At the back of a six-port module, this part guides 48 solid wires (0.40 to 0.64 mm copper) into their terminals under a 110 tool that strikes with 130 N, which must go into a steel panel, with as little as possible through the board; it is V-0, and 240,000 are needed a year. From the centre of the board's rear face, the 0.4 mm thick terminals stand in two rows at y = ±10.1, 24 at 3.81 mm pitch, 3.2 wide up to 4.2 mm and tapering to 2 at 10.8, and jack tails stick out 0.9 mm between the rows. The steel's rear face lies 20.2 mm forward before it is powder-coated, with a window of 97.1 x 27.5 mm; modules repeat every 109.5 mm, a frame lip leaves 14 mm above the centre, two 2.2 mm screws pass at x = ±49.6, y = -2.6, each in a lug of the window of 2.85 mm radius, and a 92 x 15 mm label and tied cables lie between the rows.

The blow decides the layout: four feet at x = ±51.7, y = ±12 reach forward past the board and stand on steel just outside the window. Draft leaves each about 5 x 2.2 mm at the tip, so even the whole 130 N on one foot gives about 12 MPa.

In mid-row the board is not spared. Between feet 103 mm apart the housing alone would sag about 0.7 mm (130 N, 10 GPa, 400 mm4 with both rows sharing), far more than the powder's preload takes up. Most of such a blow is therefore squeezed through the board's edge into the bezel's carrier, which backs it in front, and comes back by the two screws to the feet.

Glass-filled PBT V0 is stiff enough for feet and posts. Every slot and pocket runs along the mould's pull.

Pointed posts part each pair and lead the wires into 0.8 mm slots, which grip the insulation. The slot floor, 7.8 mm above the board, stops the wire, and a ledge 1.2 mm wide at the same level is the anvil for the tool's knife.

Around the tines the pockets are 3 mm wide. At wire height that leaves about 0.26 mm a side, and the thickest copper spreads a tine by 0.16.

The deck is hollowed 1.9 mm deep over the jack tails. Its flat top takes the label, and an eye at each end a cable tie.

The part in FreeCAD (millimetres):

```python
"""IDC housing. A deck that backs the board, with two rows of wire slots; its four feet take the punch-down blow to the steel.

Cables lie along the label between the rows and are tied to an eye at each end; from there the rack carries them."""

import math

import FreeCAD as App
import Part
from FreeCAD import Vector

DRAFT = 0.5
SHEET = 1.5
PORTS, PORT_PITCH, PORT_Y, PLAY = 6, 15.5, -2.6, 0.1
JACK_D = 20  # from a jack's flange to the board
CARRIER_D = JACK_D + PLAY
SCREW_X = 49.6
WIRES, WIRE_PITCH, ROW_Y, ROW_L, ANVIL = 4 * PORTS, 3.81, 10.1, 93, 1.2
POST_W, POST_H, POINT_H, WIRE_W, WIRE_FLOOR, WIRE_LEAD = 4.6, 11.6, 1, 0.8, 7.8, 0.6
DECK_L, DECK_H, RELIEF_L, RELIEF_H, HEAD_D, LUG_T = 108.8, 3.4, 90, 1.9, 4.6, 2
WAIST_H, TINE_ROOM, FUNNEL_W, FUNNEL_H, CORE_W, CORE_H = 6.5, 3, 1.4, 0.8, 1.1, 5.8
FOOT_L, FOOT_W, FOOT_Y = 5.4, 2.6, 12
EYE_Y, EYE_W, EYE_T, TIE_W, TIE_H = 2.7, 3, 1.7, 3.8, 2.5
BLADE_T = 0.4
BLADE_W = 3.2
BOARD_T = 1.6
SCREW_HOLE = 2.5
SCREWS = [(x, PORT_Y) for x in (-SCREW_X, SCREW_X)]  # off the module's middle, so that their lugs key it in its window


def make_wedge(length, width, height, inset_x, inset_y):
    """A block centred on the origin whose top is inset on each side."""
    x, y = length / 2, width / 2
    wedge = Part.makeWedge(-x, 0, -y, inset_y - y, inset_x - x, x, height, y, y - inset_y, x - inset_x)
    return wedge.rotated(Vector(0, 0, 0), Vector(1, 0, 0), 90)


def make_block(length, width, height, radius=0):
    """A block that narrows with the draft from z = 0; a negative height goes down, a radius rounds its corners."""
    rise = abs(height)
    inset = rise * math.tan(math.radians(DRAFT))
    if radius:
        x, y = length / 2 - radius, width / 2 - radius
        corner = Part.makeCone(radius, radius - inset, rise, Vector(0, 0, 0), Vector(0, 0, 1), 90)
        parts = [make_wedge(length, 2 * y, rise, inset, 0)]
        for angle, cx, cy in ((0, x, y), (90, -x, y), (180, -x, -y), (270, x, -y)):
            parts.append(corner.rotated(Vector(0, 0, 0), Vector(0, 0, 1), angle).translated(Vector(cx, cy, 0)))
        block = make_wedge(2 * x, width, rise, 0, inset).multiFuse(parts).removeSplitter()
    else:
        block = make_wedge(length, width, rise, inset, inset)
    if height < 0:
        block = block.rotated(Vector(0, 0, 0), Vector(1, 0, 0), 180)
    return block


def make_array(shape, pitch_x, pitch_y, columns, rows, y=0, z=0):
    """Copies of a shape in a grid centred on x = 0 and the given y."""
    return [
        shape.translated(Vector((i - (columns - 1) / 2) * pitch_x, y + (j - (rows - 1) / 2) * pitch_y, z))
        for i in range(columns)
        for j in range(rows)
    ]


def make_idc_hollows():
    """What is cored from the board's side of the IDC housing."""
    # room for the jacks' tails
    relief = make_block(RELIEF_L, 2 * ROW_Y - POST_W, RELIEF_H)
    # pockets for the terminals' roots, which narrow to the blade at the waist
    spread = 2 * WAIST_H * math.tan(math.radians(DRAFT))
    pocket = make_block(BLADE_W + PLAY + spread, BLADE_T + PLAY + spread, WAIST_H)
    pockets = make_array(pocket, WIRE_PITCH, 2 * ROW_Y, WIRES, 2)
    # funnels that lead the terminals in
    x, bottom = WIRES * WIRE_PITCH / 2, FUNNEL_W / 2
    tip = bottom - FUNNEL_H / math.tan(math.radians(60))
    outline = [(-bottom, 0), (bottom, 0), (tip, FUNNEL_H), (-tip, FUNNEL_H), (-bottom, 0)]
    funnel = Part.Face(Part.makePolygon([Vector(-x, y, z) for y, z in outline])).extrude(Vector(2 * x, 0, 0))
    funnels = make_array(funnel, 0, 2 * ROW_Y, 1, 2)
    # cores under the anvils
    core = make_block(PORT_PITCH - 2 * ANVIL, CORE_W, CORE_H)
    cores = make_array(core, PORT_PITCH, 2 * ROW_Y + POST_W - CORE_W / 2, PORTS, 2)
    # ways for the cable ties
    way = make_block(TIE_W, EYE_W + 4 * PLAY, DECK_H + TIE_H)
    ways = make_array(way, DECK_L - TIE_W - 2 * EYE_T, 0, 2, 1, y=EYE_Y)
    return relief.multiFuse(pockets + funnels + cores + ways)


top, inner, outer = POST_H + POINT_H, ROW_Y - POST_W / 2, ROW_Y + POST_W / 2 + ANVIL

housing = make_block(DECK_L, 2 * (outer + PLAY), DECK_H, ANVIL)

# bases; outside the posts their top is the anvil for the 110 tool's knife
base = make_block(ROW_L + 2 * PLAY, outer - inner + PLAY, WIRE_FLOOR - DECK_H)
bases = make_array(base, 0, outer + inner - PLAY, 1, 2, z=DECK_H)

# posts
post = make_block(ROW_L, POST_W, top - WIRE_FLOOR)
posts = make_array(post, 0, 2 * ROW_Y, 1, 2, z=WIRE_FLOOR)
housing = housing.multiFuse(bases + posts).removeSplitter()

# wire slots; each cut runs from one pointed post to the next and makes one slot of each of two neighbouring pairs
near, far, lean = (WIRE_PITCH - WIRE_W) / 2, (WIRE_PITCH + WIRE_W) / 2, PLAY / 2
half = [(2 * PLAY, top), (near - lean, POST_H - WIRE_LEAD), (near, WIRE_FLOOR), (far, WIRE_FLOOR),
        (far + lean, POST_H - WIRE_LEAD), (far + WIRE_LEAD, POST_H)]
pair = [(x - WIRE_PITCH, z) for x, z in half] + [(WIRE_PITCH - x, z) for x, z in reversed(half)]
outline = Part.makePolygon([Vector(x, -outer, z) for x, z in [*pair, pair[0]]])
slot = Part.Face(outline).extrude(Vector(0, 2 * outer, 0))
housing = housing.cut(make_array(slot, 2 * WIRE_PITCH, 0, WIRES // 2 + 1, 1))

# pockets in which the tines spread, drawn at their wide top
spread = 2 * (top - WAIST_H) * math.tan(math.radians(DRAFT))
tine = make_block(TINE_ROOM + spread, BLADE_T + 2 * PLAY + spread, WAIST_H - top)
housing = housing.cut(make_array(tine, WIRE_PITCH, 2 * ROW_Y, WIRES, 2, z=top))

# eyes for cable ties
eye = make_block(TIE_W + 2 * EYE_T, EYE_W, TIE_H + EYE_T)
eyes = make_array(eye, DECK_L - TIE_W - 2 * EYE_T - PLAY, 0, 2, 1, y=EYE_Y, z=DECK_H)

# feet, which the powder on the steel preloads
foot = make_block(FOOT_L, FOOT_W, SHEET - CARRIER_D - BOARD_T, ANVIL)
feet = make_array(foot, DECK_L - FOOT_L, 2 * FOOT_Y, 2, 2)
housing = housing.multiFuse(eyes + feet)

for x, y in SCREWS:
    housing = housing.cut(Part.makeCylinder(SCREW_HOLE / 2, DECK_H, Vector(x, y, 0)))
    housing = housing.cut(Part.makeCylinder(HEAD_D / 2, DECK_H - LUG_T, Vector(x, y, LUG_T)))

result = housing.cut(make_idc_hollows()).removeSplitter()
Part.show(result)
```
